Outer half of a toy robot's right shin, 100,000 a year: it joins thigh to foot, and two levelling links run up inside it, and beside them the foot motor's two 1.1 mm wires, both in the inner half from 34 mm above the ankle. With the datum on the ankle's axis at the leg's seam, a 3 mm ankle pin passes through the gap between a chassis boss ending 14.6 mm out and the foot's shell starting at 17.4 mm, and the foot swings 12° each way; the thigh has an opening from 17.6 mm ahead to 13.1 mm behind the axis and 8.7 mm to each side of the seam, with a notch for the rear link to 15 mm behind and 4.2 mm to each side, a lip under its knee cap that reaches down to 45.4 mm up, 23.8 to 26 mm ahead and 8 mm to each side, and 7.8 mm screw sleeves, tapered to about 8.05 mm where they pass the shin's wall, at 64 mm up (2 mm behind the axis) and 83 mm up. The links, 6 mm wide and 7 mm thick across the seam, run 11 mm before and behind the axis, the inner half has 5 mm screw posts at 18 and 42 mm, and a child may push the foot with 20 N.

The knee doesn't bend, so the shin ends in a flat spigot, 30.5 mm wide and 8.5 mm deep on this side, that the thigh's halves close round. Two 8.15 mm holes drop over the thigh's screw sleeves and locate it. With the sleeves 19 mm apart, 20 N at the ankle loads the lower one with 20 × 83 / 19 = 87 N, about 5 MPa on one 2.2 mm wall.

At the bottom the shell is cut back to a cheek that fits the gap between chassis and foot. It has a 3.2 mm hole for the pin and about 5.5 mm of plastic below the pin's centre, and its slanted edges leave room for the foot's swing.

The spigot's top is open for the links, and a rib near it guides the front link. The screw sleeves stand on the middle line, between the links, and take the heads from outside. The half is moulded in ABS, with a rib and a raised band under the knee as relief.

The model, in build123d:

```python
"""Right shin outer. X runs to the rear and Y up from the floor, so the ankle's axis lies at Y = 28; the seam is Z = 0, and outward is +Z until the last line mirrors the half to -Z."""

import math
from bisect import bisect
from functools import cache
from itertools import accumulate
from build123d import *

def rect(x0, x1, y0, y1, radius=0):
    return [(x0, y0, radius), (x1, y0, radius), (x1, y1, radius), (x0, y1, radius)]


ANKLE_Z = 28
LINK_Y = 11
WALL = 2.2
DRAFT, FINE_DRAFT, LEAN = 1, 0.6, 2  # degrees on ends, on bosses and ribs, and on the flanks of shells
NOTCH_DRAFT = 3  # of the flanks of deep notches and of what lies in them: the steel shuts along these too
COVE = 0.5  # radius of the inside corner between two walls, as a share of the wall
TALL = 50  # higher than any shell
PLAY = 0.2
PILOT_D, CLEAR_D, POST_D, WELL_D, TUBE_D = 1.9, 2.6, 5, 5.2, 7.8
WELL_FLOOR, SPIGOT, PILOT_L = 2, 1, 14
KNEE_RAKE = 0.19
KNEE_LIP = rect(-26, -23.8, 73.4, 78)
KNEE_LIP_H = 8
KNEE = (2, 92)
KNEE_NECK, KNEE_NECK_H = rect(-17.5, 13, 70, 120), 8.5  # the shin's spigot inside the thigh, located on both of its bosses
THIGH_SCREWS = [(*KNEE, 3), (0, 111, 3)]
SHIN_FORM = [(-1, 0), (-0.985, 0.45, 0.06), (-0.62, 0.95, 0.1), (0.25, 1.04, (0.9, 0.6)), (0.75, 0.9, 0.4), (1, 0.5, (0.6, 0.3)), (1, 0)]
SHIN_ROWS = [(17, -26, 20, 17), (32, -26, 20, 17), (44, -26, 19.5, 17.2), (54, -26, 22.5, 18), (64, -26, 25.5, 19, 0.05), (73, -25, 24, 18.2, 0.12), (80.3, -22.5, 19.5, 16.6, KNEE_RAKE)]
SHIN_BAND_FORM = [(-1, 0), (-0.98, 0.42, 0.05), (-0.2, 1, 0.05), (0.3, 1), (1, 0.6), (1, 0)]
SHIN_BAND_ROWS = [(58.5, -27.8, -4, 18.8, 0.08), (62.5, -28.8, -3, 20, 0.05), (70, -29.8, -3, 19.3, 0.14), (78.6, -23.5, -4, 15.6, KNEE_RAKE)]
SHIN_RIB_FORM, SHIN_RIB_ROWS = [(-1, 0), (-1, 1, (0.03, 0.1)), (1, 1), (1, 0)], [(33.5, -19.9, -13, 16.3), (44, -19.9, -13, 16.5), (60, -19.9, -13, 17.8)]
SHIN_END = [(-35, 12), (30, 12), (30, 31), (13, 31), (4, 22.5, 4), (-4, 22.5, 4), (-14, 32.5), (-35, 32.5)]  # what is cut away to leave the ankle's cheek
SHIN_SCREWS = [(0, 70, 4), (0, 46, 4)]
ANKLE_PIN_D = 3
LINK_W = 6
LINK_T = 7
LINK_GUIDE_Z = 114
LINK_ROOM = LINK_T / 2 + PLAY  # from the leg's seam: half a link's thickness and its play


def tan(degrees):
    return math.tan(math.radians(degrees))


def outline(points, grow=0):
    """A face through corners (x, y) or (x, y, radius), with all sides moved outward by grow."""
    if sum(a[0] * b[1] - b[0] * a[1] for a, b in zip(points, [*points[1:], points[0]])) < 0:
        points = points[::-1]
    corners, edges = [], []
    for before, here, after in zip([points[-1], *points], points, [*points[1:], points[0]]):
        a, b = (Vector(here[:2]) - Vector(before[:2])).normalized(), (Vector(after[:2]) - Vector(here[:2])).normalized()
        turn = math.atan2(a.cross(b).Z, a.dot(b))
        out = Vector(a.Y + b.Y, -a.X - b.X).normalized()
        tip = Vector(here[:2]) + out * (grow / math.cos(turn / 2))
        radius = max(here[2] + grow * math.copysign(1, turn), 0.6) if here[2:] and here[2] else 0
        reach = radius * abs(math.tan(turn / 2))
        corners.append((tip - a * reach, tip - out * math.copysign(radius / math.cos(turn / 2) - radius, turn), tip + b * reach, radius))
    for (start, middle, end, radius), following in zip(corners, [*corners[1:], corners[0]]):
        if radius:
            edges.append(Edge.make_three_point_arc(start, middle, end))
        edges.append(Edge.make_line(end, following[0]))
    return Face(Wire(edges))


def block(points, z0, z1, draft=FINE_DRAFT, grow=0):
    """An outline, true to size at z0, raised to z1. It narrows on the way, or widens if draft is negative."""
    high = abs(z1 - z0)
    face = outline(points, grow + max(-high * tan(draft), 0))
    solid = Solid.extrude_taper(face, (0, 0, high), abs(draft)) if draft else Solid.extrude(face, (0, 0, high))
    base = z1 if draft < 0 else z0
    return (solid.mirror(Plane.XY) if base > min(z0, z1) else solid).translate((0, 0, base))


def coved(room, edges, wall=WALL):
    """A room with these edges rounded, so that the walls round it meet without a notch."""
    return room.fillet(COVE * wall, edges)


def pin(at, d, z0, z1, draft=0):
    """A round pin of diameter d at z0, up or down to z1; draft as for a block."""
    plane = Plane((at[0], at[1], z0), x_dir=(1, 0, 0), z_dir=(0, 0, math.copysign(1, z1 - z0)))
    high = abs(z1 - z0)
    return Solid.make_cone(d / 2, d / 2 - high * tan(draft), high, plane) if draft else Solid.make_cylinder(d / 2, high, plane)


def rib(x0, x1, y0, y1, z=0):
    """A rib from level z out to the shell's wall."""
    return block(rect(x0, x1, y0, y1), z, TALL, -FINE_DRAFT)


def section(form, row, tilt, lean, skirt):
    """One cross-section of a half shell. form: corners (across -1 to 1, height 0 to 1, share of its sides that is rounded)."""
    y, x0, x1, high, rake = row[:5]
    spots = []
    for across, up, *_ in form:
        x = (x0 + x1) / 2 + across * ((x1 - x0) / 2 - up * high * tan(lean))
        spots.append(Vector(x, y + rake * x + tilt * up * high, up * high))
    below = [a + (a - b) * (skirt / b.Z) for a, b in ((spots[0], spots[1]), (spots[-1], spots[-2]))]
    edges, last = [], below[0]
    for before, here, after, corner in zip(spots, spots[1:], spots[2:], form[1:]):
        share = corner[2] if corner[2:] else 0
        back, on = share if isinstance(share, tuple) else (share, share)
        start, end = here + (before - here) * back, here + (after - here) * on
        if (start - last).length > 1e-6:
            edges.append(Edge.make_line(last, start))
        if share:
            edges.append(Edge.make_bezier(start, here, end))
        last = end
    return Wire([*edges, Edge.make_line(last, below[1]), Edge.make_line(below[1], below[0])])


def along(rows):
    """Distance travelled from the first row to each."""
    return [0, *accumulate(math.hypot(b[0] - a[0], max(abs(q - p) for p, q in zip(a[1:4], b[1:4]))) for a, b in zip(rows, rows[1:]))]


def faired(rows, count):
    """Rows at even steps, on curves that pass through the given ones without overshooting them."""
    run = along(rows)
    rates = [[(q - p) / (t - s) for p, q in zip(a, b)] for a, b, s, t in zip(rows, rows[1:], run, run[1:])]
    slopes = [rates[0], *([2 * p * q / (p + q) if p * q > 0 else 0 for p, q in zip(a, b)] for a, b in zip(rates, rates[1:])), rates[-1]]
    out = []
    for i in range(count):
        s = run[-1] * i / (count - 1)
        k = min(bisect(run, s), len(rows) - 1) - 1
        h = run[k + 1] - run[k]
        t = (s - run[k]) / h
        out.append([(1 + 2 * t) * (1 - t) ** 2 * a + t * (1 - t) ** 2 * h * p + t * t * (3 - 2 * t) * b + t * t * (t - 1) * h * q
                    for a, b, p, q in zip(rows[k], rows[k + 1], slopes[k], slopes[k + 1])])
    return out


def sunk(rows, inset, ruled):
    """The rows of the surface that lies inset under the given one, both ends included."""
    out = []
    for k, row in enumerate(rows):
        a, b = rows[max(k - 1, 0)], rows[min(k + 1, len(rows) - 1)]
        slopes = [way * (b[i] - a[i]) / (b[0] - a[0]) for i, way in ((1, -1), (2, 1), (3, 1))]
        mean = 0 if ruled else sum(slopes) / 3
        shift = inset * mean / math.hypot(1, mean)
        moves = [s * shift - inset * math.hypot(1, s) for s in slopes]
        out.append([row[0] + shift, row[1] - moves[0], row[2] + moves[1], row[3] + moves[2], *row[4:]])

    def at(y):
        k = min(max(bisect([r[0] for r in out], y), 1), len(out) - 1)
        t = min(max((y - out[k - 1][0]) / (out[k][0] - out[k - 1][0]), 0), 1)
        return [y, *(p + t * (q - p) for p, q in zip(out[k - 1][1:], out[k][1:]))]

    low, high = rows[0][0] + inset, rows[-1][0] - inset
    return [at(low), *(r for r in (out[1:-1] if ruled else out) if low + 0.4 < r[0] < high - 0.4), at(high)]


def shell(form, rows, inset=0, ruled=False, lean=LEAN, count=14):
    """Half a body, lofted along Y through rows (y, x0, x1, height, rake of the section, sizes for the form). It reaches a little below the parting."""
    rows = [[*row, 0] if len(row) < 5 else list(row) for row in rows]
    if inset:
        rows = sunk(rows if ruled else faired(rows, 2 * count), inset, ruled)
    if not ruled:
        rows = faired(rows, count)
    tilts = [tan(DRAFT) * (1 - 2 * k / (len(rows) - 1)) for k in range(len(rows))]
    return Solid.make_loft([section(form(*row[5:]) if callable(form) else form, row, tilt, lean, 1.5 + inset / 4) for row, tilt in zip(rows, tilts)], ruled)


def coved_end(room, way):
    """A shell's room, rounded against the flat wall at its top (way 1) or bottom (-1)."""
    end = room.faces().filter_by(lambda face: face.normal_at().Y * way > 0.9).sort_by(Axis.Y)[-1 if way > 0 else 0]
    return coved(room, end.edges().sort_by(Axis.Z)[1:])


def level(body, at):
    """Height of a body's upper face over a point of the parting."""
    return max(point.Z for point, _ in body.find_intersection_points(Axis((at[0], at[1], 0), (0, 0, 1))))


def hollowed(skin, room, fittings=()):
    """What lies above the parting of a skin, less its room, in which the fittings are left standing."""
    with BuildPart() as hollow:
        add(room)
        for fitting in fittings:
            add(fitting, mode=Mode.SUBTRACT)
    with BuildPart() as half:
        add(skin)
        split(bisect_by=Plane.XY)
        add(hollow.part, mode=Mode.SUBTRACT)
    return half.part


def posts(screws, z1=TALL):
    return [pin(screw, POST_D, screw[2], z1, -FINE_DRAFT) for screw in screws]


def pilots(screws, room):
    """Pilot holes, cored down to the wall."""
    return [pin(s, PILOT_D, s[2], min(round(level(room, s), 1) - 0.2, s[2] + PILOT_L), FINE_DRAFT) for s in screws]


def tubes(screws, z1=TALL):
    """Sleeves that reach across the parting to the posts of the other half."""
    return [pin(screw, TUBE_D, -screw[2] - SPIGOT, z1, -FINE_DRAFT) for screw in screws]


def wells(screws):
    """In each sleeve: a socket for the post, a floor with the screw's hole, and the well for head and driver."""
    return [cut for s in screws for cut in (pin(s, WELL_D, WELL_FLOOR - s[2], TALL, -FINE_DRAFT), pin(s, CLEAR_D, -s[2] - 0.5, WELL_FLOOR - s[2] + 0.5), pin(s, POST_D + PLAY, -s[2], -s[2] - 2 * SPIGOT, -10))]


def screwed_half(skin, room, screws, heads, fittings=(), ports=()):
    """A half shell with its screw bosses: the wells if it takes the heads, else the posts."""
    with BuildPart() as half:
        add(hollowed(skin, room, [tubes(screws) if heads else posts(screws), *fittings]))
        for boss in tubes([s for s in screws if s[2] > -SPIGOT], 0) if heads else posts([s for s in screws if s[2] < 0], 0):
            add(boss)
        add(wells(screws) if heads else pilots(screws, room), mode=Mode.SUBTRACT)
        for port in ports:
            add(port, mode=Mode.SUBTRACT)
    return half.part


def shin_ports(half):
    """Open ends for links and wires, a slot that guides the rear link, one under the knee cap, and the holes of the thigh's bosses and the ankle's pin."""
    (front, _, _), (back, _, _), (_, top, _) = KNEE_NECK[:3]
    boss = TUBE_D + 0.35 if half == "outer" else POST_D + 0.2
    return [block(SHIN_END, -1, 24), block(rect(front - 3, back + 3, top - WALL - 0.5, top + 4), -1, KNEE_NECK_H + 3),
            block(rect(LINK_Y - LINK_W / 2, LINK_Y + LINK_W / 2 + 1, 76, top), -1, LINK_ROOM + 0.1, DRAFT),
            block(rect(-34, KNEE_LIP[1][0] + 1.5, KNEE_LIP[0][1] - 0.6, 80), -1, KNEE_LIP_H + 0.7, DRAFT),
            *(pin(at, boss, KNEE_NECK_H - WALL - 1, KNEE_NECK_H + 1) for at in THIGH_SCREWS), pin((0, ANKLE_Z), ANKLE_PIN_D + PLAY, 13, 20)]


@cache
def shin_skin():
    with BuildPart() as skin:
        add(shell(SHIN_FORM, SHIN_ROWS))
        add(shell(SHIN_BAND_FORM, SHIN_BAND_ROWS, ruled=True))
        add(block(KNEE_NECK, -1, KNEE_NECK_H, NOTCH_DRAFT))
        add(shell(SHIN_RIB_FORM, SHIN_RIB_ROWS, ruled=True))
    return skin.part


@cache
def shin_room():
    neck = block(KNEE_NECK, -1 - WALL / 4, KNEE_NECK_H - WALL, NOTCH_DRAFT, -WALL)
    with BuildPart() as room:
        add(coved_end(shell(SHIN_FORM, SHIN_ROWS, WALL), 1))
        add(coved_end(shell(SHIN_BAND_FORM, SHIN_BAND_ROWS, WALL, ruled=True), -1))
        add(coved(neck, neck.edges().group_by(Axis.Z)[-1].filter_by(Axis.Y)))
    return room.part


def shin_half(half, heads):
    """In both shins the screws go in from the robot's right."""
    with BuildPart() as shin:
        guide = rib(KNEE_NECK[0][0], LINK_W / 2 - LINK_Y, LINK_GUIDE_Z, LINK_GUIDE_Z + 1.3, LINK_ROOM + 0.1)  # of the front link
        add(screwed_half(shin_skin(), shin_room(), SHIN_SCREWS, heads, [guide]))
        for port in shin_ports(half):
            add(port, mode=Mode.SUBTRACT)
    return shin.part


result = mirror(shin_half('outer', True), Plane.XY)
```
